- Keeps a servo's cross horn in its pocket, so that a rover's wheel bracket hangs on the steering servo.
- Datum: steering axis, on the bracket arm's top face; x toward the bracket's upright.
- Arm: rounded to radius 20 about the axis. The horn, a cross 30 across with its arms at 45 degrees, lies flush in it.
- Horn hub: 8.6 across, standing up from the horn. The servo's boss is 4 above the arm.
- Upright: begins at x = 20, with an undercut 3.3 deep, 1.6 high and 23 wide at the arm's face.
- Pilots for 2.5 mm countersunk screws at (0, ±15.5).
- The horn is in place first.
- Load: 17 N at the axle, 58 below the arm's top, tries to tip the bracket off the horn.
- 60 a year.

To use the undercut, the plate has to slide in from the side. The horn's hub is in the way there, so the plate is a U. Its slot, 9.2 mm wide, slides past the 8.6 mm hub toward the upright. At 3 mm thick it leaves 1 mm under the servo's boss.

The upright's side has no screws. There two tongues, each 6.6 mm wide and 1.35 thick, reach 3.2 mm past the plate's edge into the undercut. Two countersunk screws hold the rest. The tipping moment is 17 x 58, or 1.0 N m. The tips of the horn's arms lie about 21 mm apart, so they lift one side of the plate with about 47 N, most of which goes to one screw.

The outline follows the arm, with its top edge rounded. PLA printed flat, on the clamping face, makes that face level and puts the layers along the tongues.

CAD program (build123d, mm):

```python
"""Bracket plate. Clamps the steering horn; its two tongues hook under the bracket's shoulder."""

import math
from build123d import *

SPINE_W = 28
ARM_R = 20
SHOULDER_X = 20
PLATE_T = 3
PLATE_SCREW_R = 15.5
PLATE_SLOT = 9.2
DOWN = (0, 0, -1)
BASE = (Align.CENTER, Align.CENTER, Align.MIN)
CUT, SIDES = Mode.SUBTRACT, (-1, 1)


def block(x, y, z, mode=Mode.ADD):
    """A block between two values on each axis."""
    with Locations((min(x), min(y), min(z))):
        Box(abs(x[1] - x[0]), abs(y[1] - y[0]), abs(z[1] - z[0]), align=Align.MIN, mode=mode)


def rod(places, way, d, length, mode=Mode.ADD):
    with Locations(*[Plane(p, z_dir=way) for p in places]):
        Cylinder(d / 2, length, align=BASE, mode=mode)


def bore(places, way, d, depth, lead_in=0.0):
    rod(places, way, d, depth, CUT)
    if lead_in:
        with Locations(*[Plane(p, z_dir=way) for p in places]):
            Cone(d / 2 + lead_in, d / 2, lead_in, align=BASE, mode=CUT)


def about(width, centre=0.0):
    return centre - width / 2, centre + width / 2


def polar(r, degrees):
    return r * math.cos(math.radians(degrees)), r * math.sin(math.radians(degrees))


def plate_slot(angle):
    with BuildSketch(mode=Mode.PRIVATE) as s:
        with Locations(polar(ARM_R, angle)):
            SlotCenterToCenter(2 * ARM_R, PLATE_SLOT, rotation=angle)
    return s.sketch


def arm_outline(reach):
    flank = polar(ARM_R, 62)
    with BuildSketch(mode=Mode.PRIVATE) as s:
        with BuildLine():
            ThreePointArc(flank, (-ARM_R, 0), (flank[0], -flank[1]))
            Polyline((flank[0], -flank[1]), (16.5, -SPINE_W / 2), (reach, -SPINE_W / 2), (reach, SPINE_W / 2), (16.5, SPINE_W / 2), flank)
        make_face()
    return s.sketch


with BuildPart() as p:
    with BuildSketch():
        add(arm_outline(SHOULDER_X - 0.2))
    extrude(amount=PLATE_T)
    fillet([e for e in p.edges().group_by(Axis.Z)[-1] if e.center().X < SHOULDER_X - 1], 1.2)
    block((SHOULDER_X - 1, SHOULDER_X + 3), about(SPINE_W - 5.6), (0, 1.35))
    extrude(plate_slot(0), PLATE_T, mode=CUT)
    bore([(0, s * PLATE_SCREW_R, PLATE_T) for s in SIDES], DOWN, 2.8, PLATE_T, 1.1)

result = p.part
```
